When power fails, six springs clamp this disc with 58 N between a fixed plate and an armature, 3 mm apart, and so hold a motor's shaft. It must hold 0.3 N m even at a friction of 0.28. From the fixed plate's friction face, z runs toward the armature. The shaft's hub is a 12 mm square with 2 mm corner radii, from z = -4.5 to 2.5. It enters blind through the plate's 19 mm bore, and the disc must catch it at least 6 mm before it is home. The disc slides on the hub when the brake is free. Three spacers leave a 25 mm circle for it. The plate is 1.8 mm thick. 50,000 a year.

Torque asks for a large radius, so the disc is 24.4 mm across and clears the spacers by 0.3 mm. Both faces are relieved by 0.3 mm inside 19 mm, which keeps contact between radii of 9.5 and 12.2 mm. The brake then holds 2 × 0.28 × 58 × 0.0109 = 0.35 N m, at a pressure of 58 / 184 = 0.32 MPa.

A phenolic friction compound needs no separate lining. The blank is moulded, its faces are turned flat and the square is broached, because play there becomes backlash. The square is 12.08 mm, enough to slide.

A plain 3 mm disc would overlap the hub by only 2.5 mm. A collar 18 mm across runs 4 mm forward through the plate's bore, so the hub is caught 6.5 mm before it is home. The collar's mouth has a 0.3 mm lead-in, and its length also spreads the load on the square.

The model, in build123d:

```python
"""Friction disc."""

from build123d import *

LEAD_IN = 0.3
DISC_T = 3
DISC_D, DISC_RELIEF_D, DISC_RELIEF = 24.4, 19, 0.3
DISC_PLAY = 0.08
DISC_COLLAR_D, DISC_COLLAR_L = 18, 4  # the collar takes the hub 6.5 before the hub is home
HUB_AF = 12
HUB_R = 2
LOW = (Align.CENTER, Align.CENTER, Align.MIN)


def slab(size, radius, plane=Plane.XY, at=(0, 0)):
    with BuildSketch(plane) as outline:
        with Locations(at):
            RectangleRounded(*size[:2], radius)
    return outline.sketch


def circles(spots, d, plane=Plane.XY):
    with BuildSketch(plane) as outline:
        with Locations(*spots):
            Circle(d / 2)
    return outline.sketch


square = HUB_AF + DISC_PLAY
with BuildPart() as disc:
    Cylinder(DISC_D / 2, DISC_T, align=LOW)
    with Locations((0, 0, 0), (0, 0, DISC_T - DISC_RELIEF)):
        Cylinder(DISC_RELIEF_D / 2, DISC_RELIEF, align=LOW, mode=Mode.SUBTRACT)
    extrude(circles([(0, 0)], DISC_COLLAR_D, Plane.XY.offset(DISC_RELIEF)), -DISC_COLLAR_L - DISC_RELIEF, taper=1)
    extrude(slab([square] * 2, HUB_R, Plane.XY.offset(DISC_T)), -DISC_T - DISC_COLLAR_L, mode=Mode.SUBTRACT)
    extrude(slab([square + 2 * LEAD_IN] * 2, HUB_R + LEAD_IN, Plane.XY.offset(-DISC_COLLAR_L)), LEAD_IN, taper=45, mode=Mode.SUBTRACT)

result = disc.part
```
